Each landing leg of a 150 kg spraying drone meets the underside of a frame post, and this fitting joins the two. From the point where the leg's axis meets that level underside, four M6 bolts come down through the post at 1 mm outward and ±22 mm sideways, and at 32 mm inward and ±20 mm; the leg is a 32 mm aluminium tube that leans outward by 27° from the vertical on its way down. The spray tank hangs from the legs, which pulls about 350 N through each joint at full lift, landings push the other way, everything gets wet with fertiliser, and we build 4,000 a year.

The awkward thing here is the 27° between a level flange and a leaning tube. Milled from solid, most of the block would be waste, so at 4,000 a year I forge it in 6061-T6 along the leg's axis. Only the flange's face, the bore and the holes are machined, and the part is anodised.

The tube sits 50 mm deep in a 32.3 mm bore, which leaves 0.15 mm all round for adhesive. The bond covers about 5,000 mm², so 350 N is only 0.07 MPa. A countersunk M5 cross screw holds the tube as well. Its head sits in one wall and its thread in the other.

The sleeve tapers, so that it leaves the die, down to 41 mm at the mouth, where 3.5 mm of wall remains outside the bore's chamfer. The flange is 12 mm thick and tapped M6 for the post's bolts. A gusset on the inward side ties it to the sleeve, between the two bolts that lie farthest from the leg.

CAD program (CadQuery, mm):

```python
"""Leg socket. The origin is where the leg's axis meets the post's underside; z runs up along the leaning leg, not upright, and x points outward."""

import math
import cadquery as cq

PITCH = {3: 0.5, 4: 0.7, 5: 0.8, 6: 1, 8: 1.25, 10: 1.5, 12: 1.75}
SIDES = (1, -1)
STOCK = 1
LEAD_IN = 0.8
ROOT2 = math.sqrt(2)
ARM_Z = 715
POST_R = 255  # face of the corner post, from the centre
FRAME_BOTTOM = -95
TIE_BOLTS = [(x, s * y) for x, y in ((-16, 22), (-49, 20)) for s in SIDES]
TRACK = 772
LEG_LEAN = 20
SKID_Z = 22
LEG_D = 32
LEG_TILT = math.degrees(math.atan(ROOT2 * math.tan(math.radians(LEG_LEAN))))  # the leg's true lean from the vertical, 27 degrees; LEG_LEAN is what shows from the front or the side
LEG_SEAT_D, SOCKET_L, SOCKET_FLOOR, SOCKET_FLANGE, SOCKET_BOLT = 32.3, 64, 14, 12, 27
SOCKET_PLAN = [(28, 20), (17, 44), (-30, 44), (-54, 20)]  # half of it


def leg_at(z):
    """x and y of a leg's axis at height z."""
    return TRACK / 2 - (z - SKID_Z) * math.tan(math.radians(LEG_LEAN))


def both(half):
    """An outline from its half at +y."""
    return [*half, *((x, -y) for x, y in reversed(half))]


LEVEL = cq.Plane.XY().rotated((0, LEG_TILT, 0))  # the horizontal, in a leg fitting's coordinates
SOCKET_R = ROOT2 * leg_at(ARM_Z + FRAME_BOTTOM)


def level(wire, z):
    """A plan at height z over a leg fitting's origin, shifted so that it follows the leg."""
    return wire.moved(cq.Location((0, 0, z / LEVEL.zDir.z)) * LEVEL.location)


def room_above(z):
    """All that lies higher than z over the horizontal."""
    return cq.Workplane(LEVEL).workplane(offset=z).rect(300, 300).extrude(150)


def leg_socket_forging():
    sleeve = (
        cq.Workplane("XZ")
        .polyline([(0, -SOCKET_L), (41 / 2, -SOCKET_L), (50 / 2, 20), (0, 20)])
        .close()
        .revolve(360, (0, 0), (0, 1))
    )
    gusset = (
        cq.Workplane("XY", origin=(-9, 0, 6 - SOCKET_L))
        .rect(20, 5)
        .workplane(offset=SOCKET_L + 14)
        .center(-15, 0)
        .rect(44, 14)
        .loft(ruled=True)
    )
    corners = cq.Wire.makePolygon([cq.Vector(x, y, 0) for x, y in both(SOCKET_PLAN)], close=True)
    plan = corners.fillet2D(6, corners.Vertices())
    under = plan.offset2D(-1, "arc")[0]
    flange = cq.Solid.makeLoft([level(under, -SOCKET_FLANGE), level(plan, STOCK)], True)
    return sleeve.union(gusset).cut(room_above(-3)).union(cq.Workplane(obj=flange))


socket = leg_socket_forging().cut(room_above(0))

# the leg's seat, with a chamfer at its mouth
seat_r = LEG_SEAT_D / 2
socket = socket.cut(
    cq.Workplane("XZ")
    .polyline([
        (0, -SOCKET_L),
        (seat_r + LEAD_IN, -SOCKET_L),
        (seat_r, -SOCKET_L + LEAD_IN),
        (seat_r, -SOCKET_FLOOR),
        (0, -SOCKET_FLOOR),
    ])
    .close()
    .revolve(360, (0, 0), (0, 1))
)

# M6 taps for the tie bolts; a thread is plain, and its drill goes on to the hole's depth
taps = [(x + POST_R - SOCKET_R, y) for x, y in TIE_BOLTS]
for d, depth in ((6, 24), (6 - PITCH[6], 28)):
    socket = socket.cut(cq.Workplane(LEVEL).pushPoints(taps).circle(d / 2).extrude(-depth))

# a countersunk M5 that pins the leg; its head and its thread both lie in the sleeve
outside, sink, clearance = 23, 11.2, 5.5
screw = (
    cq.Workplane("XY", origin=(0, 0, -SOCKET_BOLT))
    .polyline([
        (0, -outside),
        (sink / 2, -outside),
        (clearance / 2, -outside + (sink - clearance) / 2),
        (clearance / 2, 0),
        (0, 0),
    ])
    .close()
    .revolve(360, (0, 0), (0, 1))
)
thread = (
    cq.Workplane("XZ", origin=(0, LEG_D / 2 - 1, -SOCKET_BOLT))
    .circle(5 / 2)
    .extrude(-(outside - LEG_D / 2 + 4))
)
socket = socket.cut(screw).cut(thread)

result = socket
```
